This part closes the top of a robot's hollow camera mast, carries the pan gearbox beneath it and lets the head's shaft out, in the rain. Its underside is the datum. The mast's rim is a square with cut corners, 139 mm across those corners and 122 mm across its slightly bowed sides, with four M4 threads on the diagonals at a radius of 61.5 mm. A 1 mm rubber gasket, squeezed to 0.85 mm, lies between the rim and the underside. The gearbox hangs against the underside on the axis; its four M4 threads, 9.5 deep, form a 28 mm square turned by 6°. The shaft is 20 mm across and runs in a 20 x 28 x 6 seal. The turning head begins 27 mm up and is 66 mm across there. A downward push of 100 N, 81 mm off the axis, comes through the gearbox. We need 100 a year.

Gearbox, seal and shaft must share one axis, so the cap is milled from 6061 and painted. The holes for the gearbox screws still leave 0.25 mm of play each way, so a 20 x 28 mm sleeve in the seal's bore centres the shaft while they are tightened; the seal goes in afterwards.

A 6 mm flange covers the mast's rim. Its 4 mm bevel sheds water and leaves a flat out to 65.5 mm, just past the M4 heads at 65.3. A square pedestal rises from 73 to 67 mm wide and ends at 26 mm, 1 mm under the turning head, so little rain gets at the seal.

The seal sits in a 28 mm bore, 6 deep, over a 22 mm hole that clears the shaft by 1 mm. The gearbox screws drop into 8 mm counterbores, 10 deep, and so stay below the turning head. That leaves 16 mm of metal under them and 1.8 mm of wall to the seal. The push makes 8.1 N m, at worst 205 N on one screw, across the square's 39.6 mm diagonal. The gearbox hangs on its screws, so each also bears a quarter of the push, 25 N: 230 N in all, which is little for an M4. The rim's gasket and bonded seals under all eight heads keep water out.

CAD program (CadQuery, mm):

```python
"""Mast cap. Its underside, the datum, lies at z = 761 (MAST_TOP); z points up."""

import math
import cadquery as cq

CLEAR = {3: 3.4, 4: 4.5, 5: 5.5, 6: 6.6, 8: 9, 10: 11}
MAST_FOOT = 490
MAST_TOP = 761
MAST_PLANS = [(MAST_FOOT, 92, 25, 87), (MAST_TOP, 69.5, 12, 61)]  # z, to the corner flat, its half width, to the bowed face
CAP_SCREW_R = 61.5
CAP_T, CAP_BEVEL, BASE_TOP, BASE_HALF, BASE_CORNER = 6, 4, 787, (36.5, 33.5), 4
CASE_SCREW_DEEP = 10
CASE_HOLES = 14
PAN_CLOCK = 6
PAN_SEAL = (20, 28, 6)


def on_circle(radius, count, start=0):
    return [(radius * math.cos(a), radius * math.sin(a)) for k in range(count) for a in [math.radians(start + k * 360 / count)]]


def mast_plan(z, flat, half, bow):
    """Four bowed faces between four corner flats."""
    near, far = (flat - half) / math.sqrt(2), (flat + half) / math.sqrt(2)
    plan = cq.Workplane("XY", origin=(0, 0, z)).moveTo(far, -near)
    for c, s in ((1, 0), (0, 1), (-1, 0), (0, -1)):
        b, d, e = [(c * x - s * y, s * x + c * y) for x, y in ((bow, 0), (far, near), (near, far))]
        plan = plan.threePointArc(b, d).lineTo(*e)
    return plan.close()


CASE_SCREWS = on_circle(CASE_HOLES * math.sqrt(2), 4, 45 + PAN_CLOCK)


def base_plan(half):
    a = half - BASE_CORNER
    return [(half, -a), (half, a), (a, half), (-a, half), (-half, a), (-half, -a), (-a, -half), (a, -half)]


base = (
    cq.Workplane("XY", origin=(0, 0, MAST_TOP + CAP_T))
    .polyline(base_plan(BASE_HALF[0])).close()
    .workplane(offset=BASE_TOP - MAST_TOP - CAP_T)
    .polyline(base_plan(BASE_HALF[1])).close()
    .loft(ruled=True)
)

cap = (
    mast_plan(*MAST_PLANS[1])
    .extrude(CAP_T)
    .faces(">Z").edges().chamfer(CAP_BEVEL)
    .union(base)
)

result = (
    cap.faces(">Z").workplane(origin=(0, 0, BASE_TOP))
    .pushPoints([(0, 0)]).cboreHole(22, PAN_SEAL[1], PAN_SEAL[2])
    .faces(">Z").workplane(origin=(0, 0, BASE_TOP))
    .pushPoints(CASE_SCREWS).cboreHole(CLEAR[4], 8, CASE_SCREW_DEEP)
    .faces(">Z").workplane(origin=(0, 0, BASE_TOP))
    .pushPoints(on_circle(CAP_SCREW_R, 4, 45)).hole(CLEAR[4])
)
```
